At a robot's wrist this housing swings ±125° about the bend axis (y) and carries the twist joint ahead of it (x).

It straddles the forearm's head, which is 52 mm in radius and reaches from y −46 to 43, with a flange 73 mm in radius at its right end, from y −46 to −29. On the right a reducer with a 145 mm flange must go in from outside after the housing is in place. A disc with a 150 mm spigot and eight M6 screws on 168 mm then joins its output to the housing at y −92. On the left a 45 x 68 x 12 bearing at y 54.5 to 66.5, with a 68 mm seal inboard, runs on the forearm's trunnion.

Two gears, 93 mm across, lie at y 68 to 78 on axes x 0 and x 90; the second shaft's sleeve is 42 mm, with a 65 mm flange that sits at y 56 and is held by four M4 on 56 mm. The twist reducer sits at x 146: spigot 100 mm, twelve M5 on 111 mm. Peak torque 950 N m about the bend axis, 590 about the twist axis. Gears run in grease. Build rate 500 a year.

Held on one side only, the housing would put all its tilting load on the reducer, so I make it a yoke with a cheek on each side. One casting in A356, heat-treated to T6, keeps both bearing lines in a single piece and the weight low.

The right cheek is a 186 mm ring with a 150 mm bore right through. The 145 mm reducer slides in by that bore, and the disc's spigot centres in it afterwards. The left cheek holds the 68 mm seat for bearing and seal. Outside it, two overlapping 97 mm pockets, 18 mm deep, hold the gears with 2 mm of room round their tips and are closed by a cover on six M4 threads. The four M4 holes for the sleeve are drilled 10.6 mm deep, 11.2 to the drill's point, and the cheek alone is 9.6 mm thick. The two nearer the head would come out through its inner face, and grease could creep out along their threads. So the boss round the sleeve flares from 54 to 66 mm across where it meets the cheek: that leaves at least 3 mm of metal round the ends of both holes, and 5 mm of room between flare and head.

Ahead, a round body 126 mm across has a 100 mm seat, 30 mm deep, for the twist reducer. Its M5 holes have 14.5 mm of thread, nearly three diameters, because a short thread in aluminium strips before the screw breaks. Grease enters above and leaves below.

The model, in FreeCAD:

```python
"""Bend housing."""

import FreeCAD as App
import Part
from FreeCAD import Vector
from math import acos, atan2, cos, degrees, hypot, pi, radians, sin, tan

DRAFT = 1
STOCK = 3  # on the machined faces of castings
PRESS = 0.02
LEAD_IN = 0.5
R_1_8 = 9.728  # ISO 7 taper pipe threads; ISO 228 has the same sizes
PITCH = {4: 0.7, 5: 0.8, 6: 1, R_1_8: 0.907}
TAP_DRILL = {4: 3.3, 5: 4.2, 6: 5, R_1_8: 8.8}


def point(side, level, at=(0, 0)):
    a, b = at
    return Vector(*{"X": (level, a, b), "Y": (a, level, b), "Z": (a, b, level)}[side[-1]])


def sense(side):
    return -1 if side[0] == "-" else 1


def on(side, level=0, at=(0, 0)):
    """A place on that side, with its z pointing out."""
    x, z = point(side, 0, (1, 0)), point(side, sense(side))
    return App.Placement(point(side, level, at), App.Rotation(x, z.cross(x), z, "ZXY"))


def polar(radius, angle, at=(0, 0)):
    return at[0] + radius * cos(radians(angle)), at[1] + radius * sin(radians(angle))


def bolt_circle(pcd, count, first=0, at=(0, 0)):
    return [polar(pcd / 2, first + 360 * k / count, at) for k in range(count)]


def rounded(corners):
    """The outline through corners (a, b, radius of the rounding)."""
    arcs = []
    for before, (a, b, r), after in zip(corners[-1:] + corners, corners, corners[1:] + corners[:1]):
        into, out = atan2(b - before[1], a - before[0]), atan2(after[1] - b, after[0] - a)
        bend = (out - into + pi) % (2 * pi) - pi
        r = r if bend > 0 else -r
        arcs.append((*polar(r / cos(bend / 2), degrees(into + bend / 2) + 90, (a, b)), r))
    return arcs


def corners_of(outline, inset=0):
    """For each arc: start, middle, end and radius."""
    arcs = [(a, b, r - inset) for a, b, r in outline]
    normals = [degrees(atan2(q[1] - p[1], q[0] - p[0]) - acos((p[2] - q[2]) / hypot(q[0] - p[0], q[1] - p[1])))
               for p, q in zip(arcs, arcs[1:] + arcs[:1])]
    out = []
    for (a, b, r), into, away in zip(arcs, normals[-1:] + normals, normals):
        sweep = (away - into) % 360 if r > 0 else -((into - away) % 360)
        out.append((*(polar(r, into + sweep * f, (a, b)) for f in (0, 0.5, 1)), r))
    return out


def wire(side, level, outline, inset=0):
    arcs, edges = corners_of(outline, inset), []
    for (start, middle, end, r), following in zip(arcs, arcs[1:] + arcs[:1]):
        if r:
            edges.append(Part.Arc(*(point(side, level, p) for p in (start, middle, end))).toShape())
        edges.append(Part.LineSegment(point(side, level, end), point(side, level, following[0])).toShape())
    return Part.Wire(edges)


def prism(outline, start, end):
    """A block along y."""
    return Part.Face(wire("Y", start, outline)).extrude(Vector(0, end - start, 0))


def drafted(outline, height, edge=0):
    """A cast block, widest at the parting z = 0, its far edges rounded."""
    inset = height * tan(radians(DRAFT))
    block = Part.makeLoft([wire("Z", -height, outline, inset), wire("Z", 0, outline), wire("Z", height, outline, inset)], True, True)
    if not edge:
        return block
    rims = [e for e in block.Edges if all(abs(abs(v.Z) - height) < 1e-4 for v in e.Vertexes)]
    return block.makeFillet(edge, rims)


def revolved(side, profile, at=(0, 0), level=0):
    """profile: corners (radius, level) or (radius, level, rounding) about the axis through at."""
    corners = [(*p, 0)[:3] for p in profile]
    area = sum(p[0] * q[1] - q[0] * p[1] for p, q in zip(corners, corners[1:] + corners[:1]))
    section = Part.Face(wire("Y", 0, rounded(corners if area > 0 else corners[::-1])))
    solid = section.revolve(Vector(0, 0, 0), Vector(0, 0, 1), 360)
    solid.Placement = on(side, level, at)
    return solid


def holes(side, level, points, d, depth, kind="through", above=0, tip=140, beyond=1):
    """Drilled holes from the face at level. kind: through, reamed or tapped (blind).

    above: metal that stands above the face
    tip: angle of the drill's point
    beyond: how much deeper than the reamer the drill goes
    """
    r, top = d / 2, above + 0.5
    profile = [(0, top), (r, top), (r, -depth)]
    if kind == "through":
        profile.append((0, -depth))
    else:
        drill = TAP_DRILL[d] if kind == "tapped" else d - 0.2
        drilled = depth + (3 * PITCH[d] if kind == "tapped" else beyond)
        if drilled > depth:
            profile += [(drill / 2, -depth), (drill / 2, -drilled)]
        profile.append((0, -drilled - drill / 2 / tan(radians(tip / 2))))
    return [revolved(side, profile, p, level) for p in points]


def tapped(side, level, points, screw, depth):
    return holes(side, level, points, screw, depth, "tapped")


def pocket(side, floor, top, d, at=(0, 0), lead=0):
    """A round cut from top down to floor."""
    r, depth = d / 2, abs(top - floor)
    mouth = [(r, depth - lead), (r + lead, depth)] if lead else [(r, depth)]
    return [revolved(side, [(0, 0), (r, 0), *mouth, (0, depth)], at, floor)]


def facing(side, level, d, stock=STOCK + 2):
    return pocket(side, level, level + sense(side) * stock, d)


def slot(floor, top, start, end, width):
    """A straight cut with round ends, from top down to floor."""
    return [prism([(*start, width / 2), (*end, width / 2)], floor, top)]


def home_hole(side, level, at, depth=8):
    """One of the two holes beside a joint that stand in line at its zero, where the two pins of a gauge bridge them."""
    return holes(side, level, [at], 6, depth, "reamed", above=1, tip=118, beyond=0)


GREASE_PLUG_L = 8
B_REDUCER_FACE = 46
B_CASE_Y = -46
SLEEVE_SCREWS, SLEEVE_FLANGE = bolt_circle(56, 4, 45), 65
B_HOME = [(-84, 0)]  # at home a 6 mm pin passes side flange and bend housing into the forearm
GEAR_MODULE, GEAR_COUNT = 1.5, 60
GEAR_TIP = GEAR_MODULE * (GEAR_COUNT + 2)
CROSS = (GEAR_MODULE * GEAR_COUNT, 0)
T_CASE_X, RING_FACE, RING_INNER, CHEEK_INNER, CHEEK_FACE, CHEEK_FLOOR = 146, B_CASE_Y - B_REDUCER_FACE, -56, 46, 84, 66
T_CASE_HOLES = bolt_circle(111, 12, 15)
SLEEVE_SEAT = 56
CHEEK_SCREWS = [(x, z) for x in (-41, 45, 130) for z in (-42, 42)]
RING_D, RING_BOLTS = 186, bolt_circle(168, 8, 22.5)
RING_CLAMPS = [p for p in RING_BOLTS if p[0] < 50]  # drilled through, to hold the housing while it is machined
T_PORT = (110, 0)  # grease inlet above, exhaust below
T_PASSAGES = [holes(side, sense(side) * 63, [T_PORT], 6, 42) for side in ("+Z", "-Z")]
T_PORTS = [tapped(side, sense(side) * 63, [T_PORT], R_1_8, GREASE_PLUG_L + 4) for side in ("+Z", "-Z")]
T_HOME = home_hole("-Z", -63, (136, 0))
SUPPORT_SEAT = pocket("+Y", CHEEK_INNER - 2, CHEEK_FLOOR, 68 - PRESS, lead=LEAD_IN)
HOUSING_CUTS = [
    facing("-Y", RING_FACE, 236),
    pocket("-Y", RING_INNER + 2, RING_FACE, 150, lead=LEAD_IN),
    tapped("-Y", RING_FACE, RING_BOLTS, 6, 16),
    holes("-Y", RING_FACE, RING_CLAMPS, TAP_DRILL[6], RING_INNER - RING_FACE + 3),
    holes("-Y", RING_FACE, B_HOME, 6, RING_INNER - RING_FACE + 3, "reamed"),
    *(slot(CHEEK_FACE, CHEEK_FACE + 5, (-100, z), (190, z), 80) for z in (-30, 30)),
    pocket("+Y", CHEEK_FLOOR, CHEEK_FACE, GEAR_TIP + 4),
    pocket("+Y", CHEEK_FLOOR, CHEEK_FACE, GEAR_TIP + 4, CROSS),
    SUPPORT_SEAT,
    pocket("+Y", SLEEVE_SEAT, CHEEK_FLOOR, SLEEVE_FLANGE + 2, CROSS),
    pocket("+Y", 6, SLEEVE_SEAT, 42, CROSS, lead=LEAD_IN),
    tapped("+Y", SLEEVE_SEAT, [(CROSS[0] + a, b) for a, b in SLEEVE_SCREWS], 4, 8.5),
    tapped("+Y", CHEEK_FACE, CHEEK_SCREWS, 4, 9),
    facing("+X", T_CASE_X, 134),
    pocket("+X", T_CASE_X - 30, T_CASE_X, 100, lead=LEAD_IN),
    tapped("+X", T_CASE_X, T_CASE_HOLES, 5, 14.5),
]


def housing_body():
    body = revolved("X", [(0, 79), (28, 80, 6), (63, 105, 10), (63, T_CASE_X + STOCK), (0, T_CASE_X + STOCK)])
    boss = revolved("Y", [(0, -4), (27, -2, 8), (27, CHEEK_INNER - 8), (33, CHEEK_INNER - 2), (33, CHEEK_INNER + 4), (0, CHEEK_INNER + 4)], CROSS)  # its flare closes the ends of the sleeve's screw holes
    ends = rounded([(-56, -56, 24), (143, -56, 24), (144.3, 0, 20), (143, 56, 24), (-56, 56, 24), (-57.3, 0, 20)])  # the cheek, with draft
    sides = rounded([(-80, CHEEK_INNER, 5), (170, CHEEK_INNER, 5), (170, CHEEK_FACE + STOCK + 1, 5), (-80, CHEEK_FACE + STOCK + 1, 5)])
    cheek = prism(ends, 0, 100).common(drafted(sides, 70))
    flange = rounded([(-120, RING_FACE - STOCK - 1, 4), (96, RING_FACE - STOCK - 1, 20), (142, -62, 6), (142, RING_INNER, 3), (-120, RING_INNER, 4)])
    ring = prism([(0, 0, RING_D / 2), (108, 0, 36)], -110, 0).common(drafted(flange, 100))
    web = drafted(rounded([(84, -80, 5), (100, -86, 8), (141, -58, 6), (141, -20, 5), (102, -20, 5), (84, -52, 10)]), 46, edge=3)
    for piece in (boss, cheek, ring, web):
        body = body.fuse(piece).removeSplitter()
    return body


def housing_room():
    return revolved("X", [(0, 94), (23, 94, 5), (23, T_CASE_X - 27), (46, T_CASE_X - 27, 3), (46, T_CASE_X + STOCK + 1), (0, T_CASE_X + STOCK + 1)])


def ring_room():
    return Part.makeCylinder(142 / 2, RING_INNER + 2 - (RING_FACE - 10), Vector(0, RING_FACE - 10, 0), Vector(0, 1, 0))


housing = housing_body()
for cut in ([housing_room(), ring_room()], *HOUSING_CUTS, *T_PASSAGES, *T_PORTS, T_HOME):
    housing = housing.cut(cut).removeSplitter()

result = housing
Part.show(result)
```
